- Closes a palm-sized drone from below, clamps its main board and lets its sensors see the floor.
- Datum: floor z 0, middle of the craft, nose −y; mm. Feet stand at z 0.
- Cradle above: seam at z 9.6, 29 wide, y −25.4 to 22.6. On each side a wing for a screw and the motor leads reaches x ±20.5, y 0.8 to 10.8.
- Nose shell ahead of the cradle: underside z 10.2 to 10.4.
- Main board: underside z 12.5, to be pressed upward.
- Screws of 1.4 x 6, heads 2.7 across, at (±10.9, −21.9), (±18.6, 9) and (±12, 20.1).
- Ultrasonic can: 9.9 across, at (0, −11.3), face z 4.1, in a soft sleeve 11.5 across and 3.5 long.
- Camera: lens at (0, −1.2), z 8.3.
- Button: 2.5 stem, 3.9 flange lying at z 9.4, at (−5.4, 0.2).
- Barometer: port at (10.1, −9.8), z 11.55, over foam 5 x 5 x 2.5 to be squeezed by 30%.
- USB socket: 7.5 x 2.45, under the board, mouth at y 26.
- Also under the board: shield 12.6 square at (0, 10.2), down to z 10.3; sockets for the leads, down to z 10.95; the battery header's solder at x −8.1 to −4.1, y −21.4, down to z 11.9.
- Visible; 200,000 a year.

Because it shows, I take PC-ABS, injection moulded with walls of 1 mm, and 1.5 mm in the wings that take the side screws. The cavity forms the underside with its screw recesses, and the core forms the hollows and bosses, so no slide is needed. The core hollows the tongue under the nose too, forward to y −34, and leaves 1 mm: solid ahead of y −28.2, the tongue would be up to 2.2 mm thick, which would leave a sink mark on the visible side. Only its tip stays solid, at most 1.2 mm thick. The button's guide stands out on both sides of the wall. Outside, it widens upward to leave the cavity; inside the hollow that would be an undercut of 0.03 mm all round and catch on the core, so there it narrows upward by 1°.

Two front bosses and two rear ribs rise to z 12.5 and press the board up. The rear ribs also tie the chin round the USB socket to the screws beside it.

The ultrasonic can sits in a round boss. Its bore is 11.4 mm for the 11.5 mm sleeve, which is lightly squeezed, and the mouth is 10.3 mm, so the 9.9 mm can touches only soft material. The camera's hole widens downward from 3 mm to keep out of its view. The button's guide is 2.9 mm, 0.2 mm clear all round, and its flange can't fall through. A pad at z 9.8 leaves the foam 11.55 − 9.8 = 1.75 mm, which is the 30% squeeze.

The model, in build123d:

```python
"""Belly."""

import math
from functools import cache
from build123d import *

DRAFT = 0.8
ON_BASE = (Align.CENTER, Align.CENTER, Align.MIN)
FROM_TOP = (Align.CENTER, Align.CENTER, Align.MAX)
WING_SCREW = (18.6, 9.0)
REAR_SCREW = (12.0, 20.1)
BOSS_D = 3.1
SCREW_HOLE = 1.6
SCREW_HEAD = 3.0
SEAM_Z = 9.6
CRADLE_Y = (-25.4, 22.6)
BOARD_Z = 12.5
BOARD_Y = (-24.2, 21.3)
TONGUE_X = 5.0
BOARD_SCREW, COLLAR_H = (10.9, -21.9), 0.9  # the belly's boss narrows to a collar, clear of the header's solder
BOARD_NOTCH = [v - BOSS_D / 2 - 0.3 for v in REAR_SCREW]
BELLY_WALL, BELLY_X = 1.0, 14.0
BELLY_WING = [(12, -0.2), (21.6, 4.4), (21.6, 9.4), (20, 11.6), (12, 11.6)]
WING_PAD_Z, HEAD_SINK, FRONT_HEAD_Z, REAR_HEAD_Z = 8.1, 0.6, 10.7, 8.3
HUMP = [(-35.5, 4.0, 9.2), (-30, 6.2, 8.3), (-24, 7.2, 7.2), (-17, 8.4, 6.2), (-10, 8.6, 5.9), (-3, 8.0, 6.6), (4.6, 7.2, 8.2)]  # y, half width, z
TONGUE_Z, HOLLOW_Y = 10.15, -34  # ahead of the hollow the tongue is hardly thicker than the wall
SUMP_X, SUMP_Y, SUMP_Z = 10.3, (3.6, 18), 7.9
SONAR_Y = -11.3
SONAR_D = 9.9
SONAR_Z = 4.1
SLEEVE_D = 11.5
CAMERA_Y = -1.2
BAROMETER = (10.1, -9.8)
FOAM_W = 5
FOAM_Z = SEAM_Z + 0.2
USB_MOUTH, USB = 26.0, (7.5, 5.6, 2.45)  # micro-USB type B, for a plug of 6.85 x 1.8
BUTTON = (-5.4, 0.2)
BUTTON_D = 2.5
BUTTON_PLAY = 0.2
BUTTON_GUIDE_Z = 7.5
FLANGE_D = 3.9
FLANGE_Z = 9.4


def both_sides(half):
    """A half outline and its mirror image about x = 0, as one outline."""
    return [*half, *[(-x, v) for x, v in reversed(half) if x]]


def handed(shapes):
    return [*shapes, *(s.mirror(Plane.YZ) for s in shapes)]


def outline(points, plane=Plane.XY, radius=0, corners=None):
    """The radius rounds the given corners, or all."""
    face = Face(Wire.make_polygon([Vector(*p) for p in points]))
    blended = [v for v in face.vertices() if any(math.dist((v.X, v.Y), p) < 1e-6 for p in corners or points)] if radius else []
    return plane * (face.fillet_2d(radius, blended) if radius else face)


def prism(points, axis, start, end, radius=0, corners=None):
    """An outline drawn along an axis: (y, z) along x, (x, z) along y, (x, y) along z."""
    plane = {"x": Plane.YZ.offset(start), "y": Plane.XZ.offset(-start), "z": Plane.XY.offset(start)}[axis]
    return Solid.extrude(outline(points, plane, radius, corners), [(end - start) * (a == axis) for a in "xyz"])


def inset(points, by):
    """A closed outline with every side moved inward."""
    turn = math.copysign(1, sum(a[0] * b[1] - b[0] * a[1] for a, b in zip(points, [*points[1:], points[0]])))
    moved = []
    for k, p in enumerate(points):
        a, b = (Vector(*p) - Vector(*points[k - 1])).normalized(), (Vector(*points[(k + 1) % len(points)]) - Vector(*p)).normalized()
        step = Vector(-a.Y - b.Y, a.X + b.X) * (turn * by / (1 + a.dot(b)))
        moved.append((p[0] + step.X, p[1] + step.Y))
    return moved


def drafted(points, start, end, draft=DRAFT):
    """A plan drawn from one height to another, narrowing by the draft as it goes."""
    far = inset(points, abs(end - start) * math.tan(math.radians(draft)))
    return Solid.make_loft([outline(p, Plane.XY.offset(z)).outer_wire() for p, z in ((points, start), (far, end))], ruled=True)


def rectangle(x0, x1, y0, y1):
    return [(x0, y0), (x1, y0), (x1, y1), (x0, y1)]


def turned(profile):
    """A solid of revolution about z from (radius, z)."""
    return Solid.revolve(outline(profile, Plane.XZ), 360, Axis.Z)


def row_at(rows, place):
    """The row at any place, on smooth curves that pass through the given rows and never overshoot them."""
    rates = [[(v - u) / (b[0] - a[0]) for u, v in zip(a, b)] for a, b in zip(rows, rows[1:])]
    slopes = [rates[0], *([2 * p * q / (p + q) if p * q > 0 else 0 for p, q in zip(a, b)] for a, b in zip(rates, rates[1:])), rates[-1]]
    k = max(0, min(sum(r[0] <= place for r in rows) - 1, len(rows) - 2))
    h = rows[k + 1][0] - rows[k][0]
    t = (place - rows[k][0]) / h
    return [(1 + 2 * t) * (1 - t) ** 2 * a + t * (1 - t) ** 2 * h * p + t * t * (3 - 2 * t) * b + t * t * (t - 1) * h * q
            for a, b, p, q in zip(rows[k], rows[k + 1], slopes[k], slopes[k + 1])]


def even_rows(rows, count):
    return [row_at(rows, rows[0][0] + (rows[-1][0] - rows[0][0]) * k / (count - 1)) for k in range(count)]


def eased(points, y, ease):
    """A section (x, z) at y whose corners are blended over the given shares of their sides."""
    corners = [Vector(x, y, z) for x, z in points]
    ends = [(p + (corners[k - 1] - p) * ease[k][0], p, p + (corners[(k + 1) % len(corners)] - p) * ease[k][1]) for k, p in enumerate(corners)]
    edges = []
    for (a, p, b), after in zip(ends, [*ends[1:], ends[0]]):
        if (a - b).length:
            edges.append(Edge.make_bezier(a, p, b))
        edges.append(Edge.make_line(b, after[0]))
    return Wire(edges)


def hump(wall=0):
    """The keel of the belly, from under the nose past the sonar and the camera."""
    rows = even_rows(HUMP, 12)
    if wall:
        rows[0] = row_at(HUMP, HOLLOW_Y)
    top = TONGUE_Z + (0.4 if wall else 0.2)
    return Solid.make_loft([eased(both_sides([((half - wall) * 0.72, z + wall), (half - wall * 1.1, top)]), y, [(0.2, 0.55), (0, 0), (0, 0), (0.55, 0.2)]) for y, half, z in rows])


def belly_parting():
    """All above the seam, which steps up to the nose's floor in front of the cradle."""
    step = CRADLE_Y[0] - 0.2
    return prism([(-90, TONGUE_Z), (step - 0.3, TONGUE_Z), (step, SEAM_Z), (90, SEAM_Z), (90, 60), (-90, 60)], "x", -90, 90)


def belly_outside():
    """What the cavity forms: recesses for the screw heads, the camera's hood, the button's hole and the sonar's mouth."""
    sink = lambda z: turned([(0, 6), (SCREW_HEAD / 2 + 0.1, 6), (SCREW_HEAD / 2, z), (0, z)])
    return [*handed([Pos(*BOARD_SCREW) * sink(FRONT_HEAD_Z), Pos(*WING_SCREW) * sink(WING_PAD_Z + HEAD_SINK)]),
            Pos(*BUTTON) * turned([(0, 5), (BUTTON_D / 2 + 0.9, 5), (BUTTON_D / 2 + 0.9, BUTTON_GUIDE_Z), (BUTTON_D / 2 + BUTTON_PLAY, BUTTON_GUIDE_Z), (BUTTON_D / 2 + BUTTON_PLAY, FLANGE_Z), (0, FLANGE_Z)]),
            Pos(0, CAMERA_Y) * turned([(0, 5), (2.6, 5), (2.3, 6.4), (1.5, 7.6), (1.5, 8.4), (0, 8.4)]),
            Pos(0, SONAR_Y) * turned([(0, 3), (SONAR_D / 2 + 0.5, 3), (SONAR_D / 2 + 0.5, SONAR_Z - 0.2), (SONAR_D / 2 + 0.2, SONAR_Z + 0.1), (SONAR_D / 2 + 0.2, SONAR_Z + 1), (0, SONAR_Z + 1)])]


def belly_inside():
    bore = SLEEVE_D / 2 - 0.05
    seat = Pos(*BUTTON, FLANGE_Z) * turned([(0, 0), (FLANGE_D / 2 + 0.3, 0), (FLANGE_D / 2 + 0.35, 1), (0, 1)])
    return [hump(BELLY_WALL), seat, drafted(rectangle(-SUMP_X + 0.5, SUMP_X - 0.5, SUMP_Y[0] + 0.5, SUMP_Y[1] - 0.5), SEAM_Z + 0.1, SUMP_Z + BELLY_WALL, 30),
            Pos(0, SONAR_Y) * turned([(0, SONAR_Z + 0.7), (bore, SONAR_Z + 0.7), (bore + 0.03, SONAR_Z + 2.2), (bore + 0.4, SONAR_Z + 3), (bore + 0.45, SEAM_Z), (0, SEAM_Z)])]


@cache
def make_belly():
    front, rear = CRADLE_Y
    usb_z = BOARD_Z - USB[2]
    with BuildPart() as belly:
        add(drafted(rectangle(-BELLY_X, BELLY_X, front, rear), SEAM_Z, SEAM_Z - BELLY_WALL, 35))
        add(handed([drafted(BELLY_WING, SEAM_Z, WING_PAD_Z, 12)]))
        add(hump().cut(belly_parting()))
        add(drafted(rectangle(-SUMP_X - 0.6, SUMP_X + 0.6, SUMP_Y[0] - 0.6, SUMP_Y[1] + 0.6), SEAM_Z - 0.2, SUMP_Z, 22))
        with Locations((0, SONAR_Y, SONAR_Z - 0.2)):
            Cone(SLEEVE_D / 2 + 0.75, SLEEVE_D / 2 + 1.7, 5, align=ON_BASE)
        fillet(belly.edges().sort_by(Axis.Z)[0], 0.5)
        # chin round the USB socket
        add(prism(both_sides([(USB[0] / 2 + 0.3, usb_z - 1.2), (TONGUE_X + 0.1, SEAM_Z), (TONGUE_X + 0.05, BOARD_Z)]), "y", rear - 1.6, USB_MOUTH - 0.2))
        add(prism(both_sides([(USB[0] / 2 - 0.6, usb_z - 0.15), (USB[0] / 2 + 0.2, usb_z + 0.6), (USB[0] / 2 + 0.25, BOARD_Z + 1)]), "y", rear - 3, USB_MOUTH), mode=Mode.SUBTRACT)
        # the button's guide outside the wall, which widens upward for the cavity
        with Locations((*BUTTON, BUTTON_GUIDE_Z)):
            Cone(BUTTON_D / 2 + 1.25, BUTTON_D / 2 + 1.3, FLANGE_Z - BUTTON_GUIDE_Z, align=ON_BASE)
        add(belly_inside(), mode=Mode.SUBTRACT)
        # pad for the foam, and the button's guide inside the hollow, which narrows upward for the core
        with Locations((*BAROMETER, FOAM_Z)):
            Box(FOAM_W, FOAM_W, 0.5, align=FROM_TOP)
        with Locations((*BUTTON, BUTTON_GUIDE_Z)):
            Cone(BUTTON_D / 2 + 1.2, BUTTON_D / 2 + 1.165, FLANGE_Z - BUTTON_GUIDE_Z, align=ON_BASE)
        # bosses that press the board to the cradle's ledges; at the rear, ribs do so, and carry the chin to the screws beside it
        add(handed([drafted(rectangle(USB[0] / 2 + 0.5, BOARD_NOTCH[0] - 0.2, BOARD_Y[1] - 1.1, BOARD_Y[1]), SEAM_Z - 0.1, BOARD_Z)]))
        for side in (1, -1):
            with Locations((side * BOARD_SCREW[0], BOARD_SCREW[1], SEAM_Z - 0.1)):
                Cone(2.35, 2.3, BOARD_Z - COLLAR_H - SEAM_Z + 0.1, align=ON_BASE)
                Cone(BOSS_D / 2 + 0.1, BOSS_D / 2 + 0.05, BOARD_Z - SEAM_Z + 0.1, align=ON_BASE)
            with Locations((side * REAR_SCREW[0], REAR_SCREW[1], REAR_HEAD_Z)):
                Cone(SCREW_HEAD / 2, SCREW_HEAD / 2 + 0.4, SEAM_Z - REAR_HEAD_Z, align=ON_BASE)
            with Locations(*[(side * x, y, BOARD_Z) for x, y in (BOARD_SCREW, WING_SCREW, REAR_SCREW)]):
                Hole(SCREW_HOLE / 2, 5)
        add(belly_outside(), mode=Mode.SUBTRACT)
    return belly.part


result = make_belly()
```
